We need a cover for the gear space on a pasta machine's right side, to keep fingers out. Measure from the side plate's inner face, with y rearward and z above the table, in mm. The plate is 1.2 thick, with a 1.2 inside radius and a rim standing to 6. Its outline has corners (y,z,radius): (88.5,132,6) (65,140.5,6) (-79.5,140.5,8) (-100,100,8) (6,86,16) (6,8.8,6) (62,8.8,6) (62,58,20) (88.5,84,10).

M3 standoffs at (-41,115) and (34,62) end at 15. Parts inside reach 14.5. A knob rests on the cover's outer face, at 15.5, with 11 N, on a ring of 17 to 19 radius about (29.35,113). A 6.9 shaft passes there, and a 4.5 pin at (29.35,126.5). The knob's ticks need a mark 21 above the shaft. M4 nuts on the plate's foot, at y=20 and 48, stand 8 out and rise to z=15. Yearly need: 50,000.

Only 11 N rests on this part, so 0.5 mm steel is enough. It is drawn as a shallow pan from DC01 and chromed.

The pan's wall follows the plate's outline 1.5 mm inside it. That leaves 0.3 mm of play within the 1.2 mm rim, and the rim hides the cover's cut edge. The edge stops 2.4 mm from the datum, just where the plate's inside radius ends, so it overlaps the rim by 3.6 mm without riding up on the radius. The pan is 13.1 mm deep.

Two M3 screws hold it, through 3.4 mm holes. The shaft and the pin get holes of 8.5 and 6.1 mm, 0.8 mm clear all round, because the cover lies with play in the rim and must not rub on them. A 1.5 mm hole serves as the mark for the ticks, so nothing needs printing. Two 10 mm wide notches in the bottom wall pass the nuts.

CAD program (CadQuery, mm):

```python
"""Right cover.

X and Y are the machine's y and z; Z runs outward from the side plate's inner face.
"""

import math
import cadquery as cq

PLATE_T = 1.2
PLATE_R = 1.2
COVER_T, COVER_R, HOUSING_W, COVER_PLAY = 0.5, 1.5, 15.5, 0.3
COVER_INSET, COVER_RIM, TOP_Z = PLATE_T + COVER_PLAY, PLATE_T + PLATE_R, 140.5
LEG_Y, LEG_W, LEG_R = 34, 56, 6
FOOT_H = 5
FOOT_PLATE_T = 3
BASE_T = 0.8
BASE_Z = FOOT_H + FOOT_PLATE_T + BASE_T
HEAD = [(88.5, 132, 6), (65, TOP_Z, 6), (-79.5, TOP_Z, 8), (-100, 100, 8)]
LEG = [(LEG_Y - LEG_W / 2, 86, 16), (LEG_Y - LEG_W / 2, BASE_Z, LEG_R), (LEG_Y + LEG_W / 2, BASE_Z, LEG_R),
       (LEG_Y + LEG_W / 2, 58, 20), (88.5, 84, 10)]
NOTCH_W = 10
NOTCH_TO = 12.5
BASE_SCREWS = [LEG_Y - 14, LEG_Y + 14]
STANDOFFS = [(-41, 115), (LEG_Y, 62)]
M3_HOLE = 3.4
COVER_ROOM = 1.6
BUSH_PLAY = 0.1
SMALL_BUSH = (7, 10)
SMALL_JOURNAL = SMALL_BUSH[0] - BUSH_PLAY
ROLL_D, DRIVE = 25, (56, 113)
MEAN_GAP = 1.65
SPINDLE = (DRIVE[0] - ROLL_D - MEAN_GAP, DRIVE[1])
INDEX_R = 13.5
MARK_D = 1.5
MARK_R = 21
PIN_D = 4.5
PIN = (SPINDLE[0], SPINDLE[1] + INDEX_R)


def side_outline(z):
    """The closed outline at height z, each corner rounded to its own radius."""
    corners = HEAD + LEG
    outline = cq.Workplane("XY", origin=(0, 0, z))
    for i, (x, y, r) in enumerate(corners):
        corner = cq.Vector(x, y)
        back = (cq.Vector(*corners[i - 1][:2]) - corner).normalized()
        ahead = (cq.Vector(*corners[(i + 1) % len(corners)][:2]) - corner).normalized()
        half = back.getAngle(ahead) / 2
        reach = r / math.tan(half)
        start, end = corner + back * reach, corner + ahead * reach
        middle = corner + (back + ahead).normalized() * (r / math.sin(half) - r)
        outline = outline.lineTo(start.x, start.y) if i else outline.moveTo(start.x, start.y)
        outline = outline.threePointArc((middle.x, middle.y), (end.x, end.y))
    return outline.close()


def drawn(inset, floor, rim, radius):
    """The solid that one face of a drawn pan encloses."""
    return (
        side_outline(floor)
        .offset2D(-inset)
        .extrude(rim - floor)
        .faces(">Z")
        .edges()
        .fillet(radius)
    )


def pan(inset, floor, rim, thickness, radius):
    outer = drawn(inset, floor, rim, radius + thickness)
    return outer.cut(drawn(inset + thickness, floor - thickness, rim, radius))


cover_holes = [(at, M3_HOLE) for at in STANDOFFS] + [
    (SPINDLE, SMALL_JOURNAL + COVER_ROOM),
    (PIN, PIN_D + COVER_ROOM),
    ((SPINDLE[0], SPINDLE[1] + MARK_R), MARK_D),
]

cover = pan(COVER_INSET, HOUSING_W, COVER_RIM, COVER_T, COVER_R)

for at, diameter in cover_holes:
    cover = cover.cut(
        cq.Workplane("XY", origin=(0, 0, HOUSING_W))
        .moveTo(*at)
        .circle(diameter / 2)
        .extrude(-COVER_T)
    )

# notches that pass the base nuts
notches = (
    cq.Workplane("XZ", origin=(0, BASE_Z, 0))
    .pushPoints([(y, 0) for y in BASE_SCREWS])
    .rect(NOTCH_W, 2 * NOTCH_TO)
    .extrude(-LEG_R)
    .edges("|Y")
    .fillet(2)
)

result = cover.cut(notches)
```
